- Fixed half of a swivelling vise: rear jaw, slide guide and anvil.
- Datum: bench face (z) and swivel axis.
- Base: flat seat at z 19, 106 mm across; bore 97 mm. A clamp ring lies below z 14.
- Two lock screws, 42 mm either side: 8.8 mm shanks, 11.5 mm collars seated at z 33.5.
- Front jaw's slide: sole at z 47, 41 mm wide with a 28 mm gap; guide strip 43 mm wide, top at z 94.5. At 125 mm opening its tail is 10 mm behind the axis.
- Nut: 24 mm wide foot at z 44; 19.8 mm peg on the axis to z 32.8, with a 25 mm washer and M10 bolt below.
- Jaw plate: 125 x 15.5 x 9.3 mm, back 44.5 mm ahead of the axis, bottom at z 132.5; two M5 screws 66 mm apart, entering 7.5 mm.
- Anvil: at least 70 x 55 mm, 2 kN.
- Loads: grip 11 kN at z 140; screw pull 12.7 kN at z 70.
- 10,000 yearly; keep it light.

Grip and screw pull act 70 mm apart, so the slide tries to tip: 773 N m. I run a shelf 50 mm ahead of the plate seat. Slide tail and shelf end are then 103 mm apart and press with 7.5 kN; without the shelf it would be nearly double. The walls sweep into the shelf with a 14 mm radius, because its root is the most stressed place.

Ductile iron takes this in 8 mm tunnel walls. The body is sand cast on its side round a core. The tunnel runs straight through for a broach and leaves the slide 0.3 mm of play. Its floor has a 20 mm socket for the nut's peg, with a 28 mm recess below for washer and socket spanner.

The foot's 96.6 mm shoulder centres it in the base. The anvil is about 82 x 65 mm, with 20 mm of iron over the tunnel and a rib up the back of each wall. The plate's holes are drilled 12.5 mm into about 14 mm of bar, so drilling needs a firm depth stop.

The part in build123d (millimetres):

```python
"""Body. z = 0 is the bench face. y = 0 is the jaw plate's seat, and y runs back from it: the swivel axis is at y = 44.5."""

from build123d import *

DRAFT = 1
STOCK = 2
CRISP_R = 1
EDGE_R = 1.5
BLEND_R = 3
BASE_R = 58
BASE_H = 19
LIP_R = 48.5
SHOULDER_Z, SWIVEL_PLAY = 15, 0.2
JAW_W, BAR_TOP, BAR_TOP_T, BAR_T, LEDGE, LEDGE_Z = 125, 146.5, 12, 13, 8, 132.5
CREST, NECK_R = (15.5, 138), 42  # the neck's curved back, from where it leaves the bar
CHEEK, CHEEK_R = ((55, BAR_T), (18, 40)), 110
FLARE_TOP, FLARE_R, FLARE_BLEND = 126, 47, 15
THROAT_Z, THROAT_R = 108, 16
PLATE_H = 15.5
JAW_SCREW_D = 5
JAW_SCREW_X = 33
JAW_TAP_L = 10
JAW_DRILL_D = 4.2
JAW_DRILL_L = 12.5
AXIS_Y, FOOT_R, FOOT_TOP = 44.5, 52.5, 35.5
WALL_X, WALL_Z, FRONT_Y, FRONT_R = 29.5, 30.5, 0, 320
NAPE_Y, WALL_TOP = 34.5, 110  # the valley between jaw and anvil
RIB_X, RIB_W, RIB_RISE, BACK_Y, KNEE_Z, BRACKET_Y = 33.5, 17, 5, 75.5, 71, 103
BEAD_X, BEAD_R, BEAD_PATH = 29, 7.5, ((12, 30), (13, 60), (19.5, 97.5))
ANVIL_W, ANVIL_Y, ANVIL_L, ANVIL_Z, ANVIL_TOP, ANVIL_R = 82, 42.5, 67, 101, 115, 2.5
SHELF_W, SHELF_Y, SHELF_Z, SHELF_SWEEP, SHELF_BLEND = 49, -50, 46.5, 14, 10
SHELF_UNDER = ((5, 20.5), (-44.5, 33.5), (SHELF_Y, 38))
FLOOR_W, FLOOR_Z, SLIDE_PLAY, TUNNEL_R = 28, 44, 0.3, 1.5
SLIDE_W = 41
SLIDE_Z = 47
SLIDE_TOP = 94.5
TAIL_Y = -202
STRIP_W = 43
STRIP_Z = 82
SOLE_EDGE = 0.5
PEG_HOLE = 20
SOCKET_D = 28
SOCKET_Z = 33
LOCK_X = 42
LOCK_Z = 33.5
LOCK_SEAT_D = 12.5
LOCK_HOLE = 9
UP, DOWN = (Align.CENTER, Align.CENTER, Align.MIN), (Align.CENTER, Align.CENTER, Align.MAX)
PLATE_Z = LEDGE_Z + PLATE_H / 2
SHOULDER_R = LIP_R - SWIVEL_PLAY
DRILL_POINT = 0.3 * JAW_DRILL_D


def drawn(outline, reach):
    """One half of a cast feature: its side outline, drawn out with draft from the parting at x = 0."""
    with BuildPart() as half:
        extrude(outline, reach, dir=(1, 0, 0))
        draft(half.faces().filter_by(Axis.X, reverse=True), Plane.YZ, DRAFT)
    return half.part


def rounded(half):
    """The same half, with the edges round its outer side rounded."""
    with BuildPart() as soft:
        add(half)
        fillet(soft.faces().filter_by(lambda face: face.normal_at().X > 0.1).edges(), EDGE_R)
    return soft.part


def new_corners(half):
    """The edges that the last feature left, but for those on the parting."""
    return half.edges(Select.NEW).filter_by(lambda edge: edge.center().X > 0.01)


def bar_line():
    """Side outline of a jaw's bar as cast, from the throat over the top to the crest."""
    return Polyline((-LEDGE, THROAT_Z + THROAT_R), (-LEDGE, LEDGE_Z + STOCK), (-STOCK, LEDGE_Z + STOCK),
                    (-STOCK, BAR_TOP), (BAR_TOP_T, BAR_TOP), CREST)


def jaw_half(outline, side):
    """Half a jaw: a trunk that reaches to x = side and flares out to the bar."""
    end = JAW_W / 2 + 1
    with BuildSketch(Plane.YZ) as view:
        make_face(outline.edges())
        fillet(view.vertices().filter_by(lambda v: v.X > 1 - LEDGE and v.Y > STRIP_Z), BLEND_R)
    with BuildPart() as jaw:
        add(drawn(view.sketch, JAW_W / 2))
        with BuildSketch(Plane.XZ) as flare:
            with Locations((end, 0)):
                SlotOverall(2 * FLARE_TOP, 2 * FLARE_R, rotation=90)
            split(bisect_by=Plane.YZ.offset(side))
            fillet(flare.vertices().group_by(Axis.X)[0], FLARE_BLEND)
        extrude(amount=2 * TAIL_Y, both=True, mode=Mode.SUBTRACT)
        add(rounded(jaw.part), mode=Mode.REPLACE)
        with BuildSketch() as cheek:
            with BuildLine():
                arc = RadiusArc(*CHEEK, -CHEEK_R)
                back = PolarLine(arc @ 0, BAR_T, -DRAFT)
                Polyline(back @ 1, (end, (arc @ 1).Y), arc @ 1)
            make_face()
            fillet(cheek.vertices().sort_by(Axis.Y)[1], BLEND_R)
            split(bisect_by=Plane.YZ.offset(side))
        extrude(amount=BAR_TOP + 1, mode=Mode.SUBTRACT)
        fillet(new_corners(jaw).sort_by(SortBy.LENGTH)[-2:], CRISP_R)
    return jaw.part


def plate_seat():
    """What is cut from a jaw for its plate: the step and two tapped holes."""
    with BuildPart() as seat:
        with Locations((0, -LEDGE, LEDGE_Z)):
            Box(2 * JAW_W, 2 * LEDGE, PLATE_H, align=UP)
        with Locations(Pos(Z=PLATE_Z) * Rot(X=90)), PolarLocations(JAW_SCREW_X, 2):
            Cylinder(JAW_SCREW_D / 2, JAW_TAP_L, align=DOWN)
            Cylinder(JAW_DRILL_D / 2, JAW_DRILL_L - DRILL_POINT, align=DOWN)
            with Locations(Pos(Z=-JAW_DRILL_L)):
                Cone(0, JAW_DRILL_D / 2, DRILL_POINT, align=UP)
    return seat.part


def tunnel_section():
    """The body's tunnel, with the nut's floor between two rails."""
    with BuildSketch() as section:
        with Locations((0, SLIDE_Z)):
            Rectangle(STRIP_W + SLIDE_PLAY, SLIDE_TOP + SLIDE_PLAY - SLIDE_Z, align=(Align.CENTER, Align.MIN))
            fillet(section.vertices().group_by(Axis.Y)[0], TUNNEL_R)
            Rectangle(FLOOR_W, 2 * (SLIDE_Z - FLOOR_Z))
    return section.sketch


def body_casting():
    back = [(BRACKET_Y, WALL_TOP), (BACK_Y, KNEE_Z), (BACK_Y, WALL_Z)]
    with BuildLine() as trunk:
        bar = bar_line()
        neck = RadiusArc(CREST, (NAPE_Y, WALL_TOP), NECK_R)
        shelf = Polyline(neck @ 1, *back, *SHELF_UNDER, (SHELF_Y, SHELF_Z), (FRONT_Y, SHELF_Z))
        front = RadiusArc(shelf @ 1, (THROAT_R - LEDGE, THROAT_Z), FRONT_R)
        RadiusArc(front @ 1, bar @ 0, -THROAT_R)
    with BuildSketch() as side:  # the walls sweep out into the shelf, which takes the slide's tipping load
        make_face(trunk.edges())
        fillet(side.vertices().sort_by_distance(shelf @ 1)[0], SHELF_SWEEP)
    with BuildSketch(Plane.YZ) as rib:  # up the back of each wall
        Polygon(*back, (BACK_Y - RIB_W, WALL_Z), (BACK_Y - RIB_W, KNEE_Z + RIB_RISE), (BRACKET_Y - RIB_W, WALL_TOP), align=None)
        fillet(rib.vertices().filter_by_position(Axis.Y, FOOT_TOP, ANVIL_Z), BLEND_R)
    with BuildSketch(Plane.YZ) as anvil:
        with Locations((ANVIL_Y, ANVIL_Z)):
            RectangleRounded(ANVIL_L, ANVIL_TOP + STOCK - ANVIL_Z, ANVIL_R, align=Align.MIN)
    with BuildSketch(Plane.YZ) as foot:
        with Locations((AXIS_Y, WALL_Z)):
            Rectangle(2 * BASE_R, 2 * (FOOT_TOP - WALL_Z))
    with BuildSketch(Plane.XZ.offset(-FRONT_Y)) as rails:  # a raised pad for the broach
        with Locations((0, SLIDE_Z)):
            Trapezoid(SLIDE_W - 2 * SOLE_EDGE + 2 * STOCK, 2 * STOCK, 45)
    with BuildPart() as sole:  # the foot's lower part
        with Locations((0, AXIS_Y, WALL_Z)):
            Cylinder(FOOT_R, WALL_Z - SHOULDER_Z + STOCK, align=DOWN)
        split(bisect_by=Plane.YZ)
        draft(sole.faces().sort_by(Axis.Z)[0], Plane.YZ, DRAFT)
    with BuildPart() as bead:  # up the front of each wall
        with BuildLine(Plane.YZ.offset(BEAD_X)) as spine:
            ThreePointArc(*BEAD_PATH)
        tip = Plane(spine.line @ 1, x_dir=(-1, 0, 0), z_dir=spine.line % 1)
        with BuildSketch(tip):
            Circle(BEAD_R)
        sweep(is_frenet=True)
        with Locations(tip):
            Sphere(BEAD_R, arc_size1=0, align=UP)
    with BuildPart() as body:
        add(jaw_half(side.sketch, WALL_X))
        add([rounded(drawn(rib.sketch, RIB_X)), rounded(drawn(anvil.sketch, ANVIL_W / 2)), bead.part, drawn(foot.sketch, BASE_R)])
        fillet(new_corners(body).filter_by(lambda edge: edge.center().Z > WALL_Z + 1), BLEND_R)
        with BuildSketch(Plane((0, AXIS_Y, 0))) as plan:  # the foot's round rim runs on into the shelf's side
            Circle(2 * FOOT_R)
            Circle(FOOT_R, mode=Mode.SUBTRACT)
            Rectangle(SHELF_W, AXIS_Y - SHELF_Y + 1, align=(Align.CENTER, Align.MAX), mode=Mode.SUBTRACT)
            fillet(plan.vertices().group_by(Axis.Y)[1], SHELF_BLEND)
        extrude(amount=KNEE_Z, mode=Mode.SUBTRACT)
        fillet(new_corners(body), CRISP_R)
        add(sole.part)
        mirror(about=Plane.YZ)
        extrude(rails.sketch, FRONT_Y - SHELF_Y - CRISP_R)
    return body.part


with BuildPart() as body:
    add(body_casting())
    add(plate_seat(), mode=Mode.SUBTRACT)
    extrude(Plane.XZ * tunnel_section(), BRACKET_Y, both=True, mode=Mode.SUBTRACT)
    with Locations((0, ANVIL_Y + ANVIL_L / 2, ANVIL_TOP)):  # the anvil's face
        Box(JAW_W, ANVIL_L + STOCK, 2 * STOCK, align=UP, mode=Mode.SUBTRACT)
    split(bisect_by=Plane.XY.offset(SHOULDER_Z))
    with BuildSketch(Plane((0, AXIS_Y, BASE_H))):  # the shoulder that centres it in the base
        Circle(BASE_R)
        Circle(SHOULDER_R, mode=Mode.SUBTRACT)
    extrude(amount=-BASE_H, mode=Mode.SUBTRACT)
    with Locations(Pos(0, AXIS_Y) * Rot(X=180)):
        CounterBoreHole(PEG_HOLE / 2, SOCKET_D / 2, SOCKET_Z, SLIDE_Z)
    with Locations((0, AXIS_Y, LOCK_Z)), PolarLocations(LOCK_X, 2):
        Cylinder(LOCK_HOLE / 2, LOCK_Z, align=DOWN, mode=Mode.SUBTRACT)
        Cylinder(LOCK_SEAT_D / 2, STOCK, align=UP, mode=Mode.SUBTRACT)

result = body.part
```
